Forty times a year we fit a power connector into the side of a foam fuselage, where the crew pushes in and pulls out a loop plug before and after each flight. Foam can't hold the connector's screws. Design what goes between them.

The datum is the centre of a 25.25 mm hole, drilled square through a wall about 8 mm thick; depth counts inward from the outer face. That face is straight fore and aft but rounded from top to bottom: 15 mm from the centre it has fallen back 1.5 mm above and 2.1 mm below. The connector goes in from outside. Its flange is 26.4 x 9 mm and 1.6 mm thick, with two 2.2 mm tapping screws, 6.5 mm long, 10.2 mm either side of the centre. Behind the flange its body is 16 x 8.2 mm and 10.4 mm deep, with solder cups 4 mm beyond.

Take 50 N by hand, in and out. Keep the pressure on the foam below 0.5 MPa. It sits in the weather and is in plain sight.

Pushing is the harder case for the foam, so the part has a flange outside the hole. At 29 mm across it covers a ring of 160 mm². Being flat, it touches the rounded wall only fore and aft, and stands up to 2 mm off it at the bottom. So it must be bedded in thickened epoxy that fills the gap all round; then the whole ring bears, and 50 N makes 0.3 MPa. It is 1.2 mm thick, to stand little into the air. Pulling goes into the glue round a 25 mm spigot, 6 mm long, of which the rounded wall covers 5.4 mm on average: about 420 mm², or 0.12 MPa.

PA12, printed from powder, takes tapping screws well and needs no tool for 40 pieces. A slot of 16.4 x 8.6 mm passes the connector's body with 0.4 mm of play.

The spigot is hollowed to a wall of 1.3 mm, except for a band 5 mm wide across the middle. The slot cuts that band in two, and what is left at each end is a boss for a screw. The 1.8 mm pilot holes run the full 7.2 mm, while the screws reach 4.9 mm in, so they never bottom.

CAD program (OpenSCAD, mm):

```openscad
// Arming bezel.
//
// z = 0 is the wall's outer face at the hole's centre, and z points outward, so depths are negative.

$fn = 96;

SIDES = [1, -1];  // the two ends of the slot, with a screw at each
PRINT_PLAY = 0.4;
BEZEL_D = 25;
BEZEL_T = 1.2;
XT_T = 8.2;
width = 16;
pitch = 20.4;
peg_length = 6;
screw_d = 1.8;
eps = 0.01;

// The flange and a locating peg with a chamfered tip.
module body() {
    rotate_extrude()
        polygon([
            [0, -peg_length],
            [BEZEL_D / 2 - 0.4, -peg_length],
            [BEZEL_D / 2, -peg_length + 0.5],
            [BEZEL_D / 2, 0],
            [BEZEL_D / 2 + 2, 0],
            [BEZEL_D / 2 + 2, BEZEL_T],
            [0, BEZEL_T]
        ]);
}

// The hollows in the peg, on either side of the bar that takes the screws.
module hollows() {
    translate([0, 0, -peg_length - eps])
        linear_extrude(peg_length + eps)
            difference() {
                circle(BEZEL_D / 2 - 1.3);
                square([BEZEL_D, 5], center = true);
            }
}

difference() {
    body();
    hollows();
    cube([width + PRINT_PLAY, XT_T + PRINT_PLAY, 20], center = true);
    for (s = SIDES)
        translate([s * pitch / 2, 0, BEZEL_T - 8])
            cylinder(d = screw_d, h = 8 + eps);
}
```
